Outer skin on the cutting side of a layered stump-grinding wheel. It is welded to a 15 mm core of the same 635 mm diameter and to a 90 mm hub. Radii and angles are from the axle.

- 24 teeth pass through it, with shanks 22 mm along the cut and 14.6 mm wide. They form three spirals 120° apart; each starts at 303 mm, the first at 111°, and steps 20 mm inward and 20° on.
- Three teeth on the far side, at 303 mm and 91°, 211° and 331°, stand on its inner face. Each is held by an M10 bolt through it.
- Six rim teeth lie in notches of the core at 1° and every 60°, and must not slip out sideways.
- Behind them the core has bolt windows, 252 to 288 mm out and 40 mm wide, which must stay open.
- The cut pushes sideways with 1.6 kN and turns the wheel with up to 600 N·m.
- 300 a year, in soil and grit.

This skin does three things: it lengthens the pockets of the face teeth, forms the floor under the three far-side teeth, and shuts in the rim teeth. For the last it simply runs unbroken over the notches.

It is 6 mm S355, laser-cut. The 24 pockets are 22.4 × 15 mm, the shank plus 0.4 mm. Three 11 mm holes take the bolts of the far-side teeth.

Welds at the hub and round the edge alone would leave the layers loose in between. So three slots, 50 × 36 mm, lie on a 110 mm radius, inside the innermost teeth, and are welded to the core along their edges. The six windows help too: they are 4 mm larger than the core's on the inner edge and both sides, and this step takes a fillet weld. Their outer edge stays level with the core's. The 90.3 mm bore slips over the hub.

The part in FreeCAD (millimetres):

```python
"""Wheel face."""

import FreeCAD as App
import Part
from FreeCAD import Vector
from math import cos, radians, sin

DISC_D = 635
SKIN_T = 6
HUB_D = 90
TOOTH_L = 22
TOOTH_W = 14.6
TOOTH_H = 34
POCKET_PLAY = 0.4
M10_HOLE = 11
RIM_SEAT, BRIDGE, WINDOW_L, WINDOW_W, WELD_STEP = 660 / 2 - TOOTH_H, 8, 36, 40, 4  # the windows take a spanner; they are wider in the skins, for a fillet weld
OUTER_TEETH_R = 303  # their edges reach past the disc's rim, into the path of the rim teeth
RIM_TEETH = [1 + 60 * k for k in range(6)]
FACE_TEETH = [(OUTER_TEETH_R - 20 * i, 111 + 20 * i + 120 * k) for k in range(3) for i in range(8)]  # radius, angle
BACK_TEETH = [(OUTER_TEETH_R, 91 + 120 * k) for k in range(3)]
PLUG_R, PLUG_L, PLUG_W = 110, 50, 36  # plug welds between the layers


def polar(r, angle):
    return r * cos(radians(angle)), r * sin(radians(angle))


def rounded_rects(length, width, radius, places):
    """Rounded rectangles at (radius, angle) places, their length along the disc's radius."""
    shapes = []
    for r, angle in places:
        box = Part.makeBox(length, width, SKIN_T, Vector(r - length / 2, -width / 2, 0))
        uprights = [e for e in box.Edges if e.BoundBox.ZLength > SKIN_T / 2]
        shapes.append(box.makeFillet(radius, uprights).rotated(Vector(0, 0, 0), Vector(0, 0, 1), angle))
    return shapes


pocket = TOOTH_L + POCKET_PLAY
window_l, window_w = WINDOW_L + WELD_STEP, WINDOW_W + 2 * WELD_STEP
window_r = RIM_SEAT - BRIDGE - window_l / 2

pockets = rounded_rects(TOOTH_W + POCKET_PLAY, pocket, 2, FACE_TEETH)
windows = rounded_rects(window_l, window_w, 8 + WELD_STEP, [(window_r, angle) for angle in RIM_TEETH])
plugs = rounded_rects(PLUG_L, PLUG_W, 8, [(PLUG_R, 60 + 120 * k) for k in range(3)])

layer = Part.makeCylinder(DISC_D / 2, SKIN_T)
bore = Part.makeCylinder(HUB_D / 2 + 0.15, SKIN_T)
holes = [Part.makeCylinder(M10_HOLE / 2, SKIN_T, Vector(*polar(r, angle), 0)) for r, angle in BACK_TEETH]

result = layer.cut([bore, *holes, *pockets, *windows, *plugs])
Part.show(result)
```
